On the end of a long 15 mm shaft in a robot's elbow sits the gear that drives the tool axis. Two retaining rings on the shaft hold it between z = 0 and z = 22, and a 5 mm wide key, 14 long and 2 mm proud, lies midway. The driving pinion has 42 teeth of module 2, 90 mm away, from z = 9 to 23. Behind the gear a raised ring on the housing wall, 36 mm inside and 72 outside, comes up to z = 2; in front, another gear starts at z = 24. Peak torque is 14 N·m, reversing, at up to 2,625 rpm in grease. The yearly need is 300.

The pinion and the distance leave 48 teeth, 100 mm over the tips. They are 12 wide, from z = 10 to 22, inside the pinion's face. Force on them is 14/0.048 = 290 N, so width isn't critical; case-hardened 16MnCr5 is chosen for wear. The blank is turned, broached for the key and hobbed, and its bore is ground after hardening.

A hub 31 across fills the length back to the rear ring. It dips into the raised ring on the wall with 2.5 mm to spare all round, while the toothed disc stays 8 mm clear of it.

The key bears on 14 × 2 mm: 14,000/7.5/28 = 67 MPa. Because the drive reverses, an M4 set screw opposite the keyway takes up the play. It sits at z = 5, just beyond the raised ring.

The model, in CadQuery:

```python
"""J6 gear."""

import math
import cadquery as cq

LEAD_IN = 0.5  # the edges' chamfer


def polar(r, angle):
    return r * math.cos(math.radians(angle)), r * math.sin(math.radians(angle))


BACKLASH = 0.1  # the flanks stay as hobbed and hardened, for the shop has no gear grinder

MODULE, TEETH, Z0, Z1 = 2, 48, 10, 22
TIP = MODULE * (TEETH + 2)
HUB = 31

CORE_SHAFT = 15
CORE_KEY = (5, 5, 3, 14)
BORE = CORE_SHAFT + 0.02
TAP_Z, TAP_D = 5, 4


def half_gap(module, teeth, r, backlash=BACKLASH):
    """Half the angle of an involute tooth gap at radius r, in degrees."""
    def involute(a):
        return math.tan(a) - a
    pitch, pressure = module * teeth / 2, math.radians(20)
    roll = math.acos(min(1, pitch * math.cos(pressure) / r))
    return math.degrees((math.pi * module / 2 + backlash) / (2 * pitch) - involute(pressure) + involute(roll))


def tooth_gaps(module, teeth, z0, z1):
    """A tooth stands on +x."""
    pitch = module * teeth / 2
    root, tip = pitch - 1.25 * module, pitch + 1.2 * module
    left, right = ([polar(r, side * half_gap(module, teeth, r)) for r in (root, pitch, tip)] for side in (1, -1))
    gap = (
        cq.Workplane("XY", origin=(0, 0, z0))
        .moveTo(*left[0])
        .threePointArc(left[1], left[2])
        .lineTo(*right[2])
        .threePointArc(right[1], right[0])
        .close()
        .extrude(z1 - z0)
        .val()
    )
    return cq.Workplane("XY").polarArray(0, 180 / teeth, 360, teeth).eachpoint(lambda loc: gap.moved(loc))


def keyway_top(bore, key):
    return round(bore / 2 + key[1] - key[2] + 0.3, 1)


blank = (
    cq.Workplane("XZ")
    .polyline([
        (HUB / 2 - LEAD_IN, 0),
        (HUB / 2, LEAD_IN),
        (HUB / 2, Z0),
        (TIP / 2 - LEAD_IN, Z0),
        (TIP / 2, Z0 + LEAD_IN),
        (TIP / 2, Z1 - LEAD_IN),
        (TIP / 2 - LEAD_IN, Z1),
        (BORE / 2 + LEAD_IN, Z1),
        (BORE / 2, Z1 - LEAD_IN),
        (BORE / 2, LEAD_IN),
        (BORE / 2 + LEAD_IN, 0),
    ])
    .close()
    .revolve(360, (0, 0, 0), (0, 1, 0))
)

keyway = cq.Workplane("XY").box(keyway_top(CORE_SHAFT, CORE_KEY), CORE_KEY[0], Z1, centered=(False, True, False))

# Opposite the keyway.
set_screw_tap = (
    cq.Workplane("YZ", origin=(-HUB / 2, 0, TAP_Z))
    .circle(TAP_D / 2)
    .extrude((HUB - CORE_SHAFT) / 2 + 1)
)

result = blank.cut(tooth_gaps(MODULE, TEETH, Z0, Z1)).cut(keyway).cut(set_screw_tap)
```
